In a breakaway hinge, a spring presses a roller into a notch, and this part carries the roller and slides with it. It runs in a 40 mm bore, 76 mm deep, in a stainless block. With the roller seated, its centre is 8 mm below the bore's mouth; a strike pushes it 4 mm deeper. The roller is 30 mm in diameter and 15 mm wide, on a 10 mm pin, 55 mm long, whose ends run in slots in the block. The spring is 34 mm in diameter, stands on the bore's floor and is 48 mm long when seated. It pushes with 0.95 kN, rising to 1.7 kN. Water gets in and must run through. 400 a year are needed.

It slides on stainless steel in water with only some grease, so I turn it from phosphor bronze, which does not seize there. The diameter is 39.85 mm, for 0.15 mm of play.

The roller pushes sideways as it climbs out of its notch, and a short plunger would tilt and jam. A skirt round the spring makes it 65 mm long without needing a deeper bore. The spring's pocket is 35 mm wide, which leaves a 2.4 mm wall, and its floor is 20 mm behind the roller's centre.

A 15.4 mm slot takes the roller, with 1 mm left under it. The pin sits in a reamed hole with about 12 mm of bronze on each side, so 1.7 kN gives only 7 MPa. An 8 mm hole from the pocket into the slot drains the water.

The part in build123d (millimetres):

```python
"""Plunger. A fork about its roller's middle, open towards +z; the skirt round its spring guides it over 65."""

from build123d import *

HIGH = (Align.CENTER, Align.CENTER, Align.MAX)
UP = (0, 0, 1)
DOWN = (0, 0, -1)
RIGHT = (1, 0, 0)
BACK = (0, 1, 0)


def at(x, y, z, way=UP, across=None):
    """A place whose z axis points along way and whose x axis along across."""
    return Location(Plane((x, y, z), x_dir=across or (BACK if abs(way[0]) > 0.9 else RIGHT), z_dir=way))


def outline(points):
    """A face through corners (x, y), or (x, y, radius) where a corner is rounded."""
    with BuildSketch(mode=Mode.PRIVATE) as sketch:
        with BuildLine():
            Polyline(*[p[:2] for p in points], close=True)
        make_face()
        for x, y, radius in (p for p in points if len(p) > 2):
            fillet(sketch.vertices().sort_by_distance((x, y, 0))[0], radius)
    face = sketch.face()
    return face if face.normal_at().Z > 0 else -face


def stepped(z, *steps, inside=False, edge=0.5):
    """The (radius, z) line of a shaft or a bore from steps (diameter, length), with both ends chamfered."""
    points = []
    for d, length in steps:
        points += [(d / 2, z), (d / 2, z + length)]
        z += length
    (r0, z0), (r1, z1), out = points[0], points[-1], edge if inside else -edge
    return [(r0 + out, z0), (r0, z0 + edge), *points[1:-1], (r1, z1 - edge), (r1 + out, z1)] if edge else points


def turned(outside, inside=None):
    """Half the section of a turned piece, to revolve about z."""
    return Plane.XZ * outline(outside + (inside or [(0, outside[0][1]), (0, outside[-1][1])])[::-1])


def holes(face, points, d, depth):
    """Cuts holes into a face of the piece that is being built."""
    with Locations(face), Locations(*points):
        Cylinder(d / 2, depth, align=HIGH, mode=Mode.SUBTRACT)


BLOCK = 60
ROLLER_D = 30
ROLLER_W = 15
ROLLER_PIN = 10
SPRING_POCKET = 35
PLUNGER_D = 39.85
PLUNGER_NOSE = 7
PLUNGER_TAIL = 20
FORK_W = ROLLER_W + 0.4
PLUNGER_SKIRT, PLUNGER_DRAIN = 58, 8
PLUNGER, FORK_DEPTH = stepped(-PLUNGER_SKIRT, (PLUNGER_D, PLUNGER_SKIRT + PLUNGER_NOSE)), PLUNGER_NOSE + ROLLER_D / 2 + 1

with BuildPart() as plunger:
    revolve(turned(PLUNGER), Axis.Z)
    with Locations((0, 0, PLUNGER_NOSE)):
        Box(BLOCK, FORK_W, FORK_DEPTH, align=HIGH, mode=Mode.SUBTRACT)
    holes(at(0, PLUNGER_D / 2, 0, BACK), [(0, 0)], ROLLER_PIN, PLUNGER_D)
    holes(at(0, 0, -PLUNGER_SKIRT, DOWN), [(0, 0)], SPRING_POCKET, PLUNGER_SKIRT - PLUNGER_TAIL)
    holes(at(0, 0, -PLUNGER_SKIRT, DOWN), [(0, 0)], PLUNGER_DRAIN, PLUNGER_SKIRT)

result = plunger.part
```
